Close the rear of an electronics bay between two posts, and carry its outlet fan. The posts' inner faces are 436 mm apart.

Zero is on the bay's floor, in the middle, at the frame's rear face. A cross rail has M5 threads in that face at x = ±170 mm, 319 mm up. The floor has M4 threads at x = ±170 mm, 20 mm behind the face. The opening ends at 339 mm.

The fan is 120 mm square and 25 mm deep, with M4 threads on a 105 mm square. It sits inside, centred 186 mm above the floor, and must blow out through this part. Fingers must stay out.

Behind it a crate lift moves up and down. From 27 mm above the floor upward, nothing may stand more than 8 mm behind the frame's face. The air is humid. We build 50 a year.

One sheet with one bend does it: 2 mm galvanised steel, laser-cut and folded, which resists the damp without paint.

The panel is 432 mm wide, which leaves 2 mm at each post, and 339 mm high. Its foot turns 32 mm to the rear, where the floor's threads are. It lies below the lift's 27 mm limit. On the upright face, sheet and M5 button heads stand under 5 mm proud, inside the 8 mm.

The fan blows through nine slots, 6 mm wide and 84 mm high, at 10 mm pitch. Narrow slots keep fingers out, and the laser cuts them with the outline, so no separate grille is needed. They open about 45 cm², but some 9 cm² of that lies in front of the fan's 44 mm hub. The other 35 cm² or so are two fifths of the fan's ring, so the airflow should be measured. Four 4.5 mm holes hold the fan.

CAD program (CadQuery, mm):

```python
"""Back panel. The brief's zero is at x = 0, y = 1220, z = 434 here; y runs to the rear and z up."""

import cadquery as cq

CLEARANCE = {2: 2.4, 2.5: 2.9, 3: 3.4, 4: 4.5, 5: 5.5, 6: 6.6, 8: 9, 10: 11}  # ISO 273 medium

FLOOR = 434
TUBE = 40
SHEET = 2
BODY_Y = (3, 1220)
DECK = 775
FRAME_TOP = DECK - SHEET
RAIL_Z = FRAME_TOP - TUBE / 2
POST_X = (218, 258)

FAN_AT = (0, 620)

BACK = BODY_Y[1]
FOOT_END = 1252
WIDTH = 2 * (POST_X[0] - 2)
INNER = SHEET  # bend radius
OUTER = INNER + SHEET

# Bent sheet
panel = (
    cq.Workplane("YZ", origin=(-WIDTH / 2, 0, 0))
    .moveTo(BACK, FRAME_TOP)
    .lineTo(BACK, FLOOR + OUTER)
    .tangentArcPoint((BACK + OUTER, FLOOR), relative=False)
    .lineTo(FOOT_END, FLOOR)
    .lineTo(FOOT_END, FLOOR + SHEET)
    .lineTo(BACK + OUTER, FLOOR + SHEET)
    .tangentArcPoint((BACK + SHEET, FLOOR + OUTER), relative=False)
    .lineTo(BACK + SHEET, FRAME_TOP)
    .close()
    .extrude(WIDTH)
)

# Fan slots and fan bolts
fan_plane = cq.Workplane("XZ", origin=(FAN_AT[0], BACK, FAN_AT[1]))
panel = (
    panel.copyWorkplane(fan_plane)
    .rarray(10, 1, 9, 1)
    .slot2D(84, 6, 90)
    .cutBlind(-SHEET)
    .copyWorkplane(fan_plane)
    .rarray(105, 105, 2, 2)
    .circle(CLEARANCE[4] / 2)
    .cutBlind(-SHEET)
)

# Back bolts
panel = (
    panel.copyWorkplane(cq.Workplane("XZ", origin=(0, BACK, RAIL_Z)))
    .pushPoints([(-170, 0), (170, 0)])
    .circle(CLEARANCE[5] / 2)
    .cutBlind(-SHEET)
)

# Back foot bolts
panel = (
    panel.copyWorkplane(cq.Workplane("XY", origin=(0, 1240, FLOOR)))
    .pushPoints([(-170, 0), (170, 0)])
    .circle(CLEARANCE[4] / 2)
    .cutBlind(SHEET)
)

result = panel
```
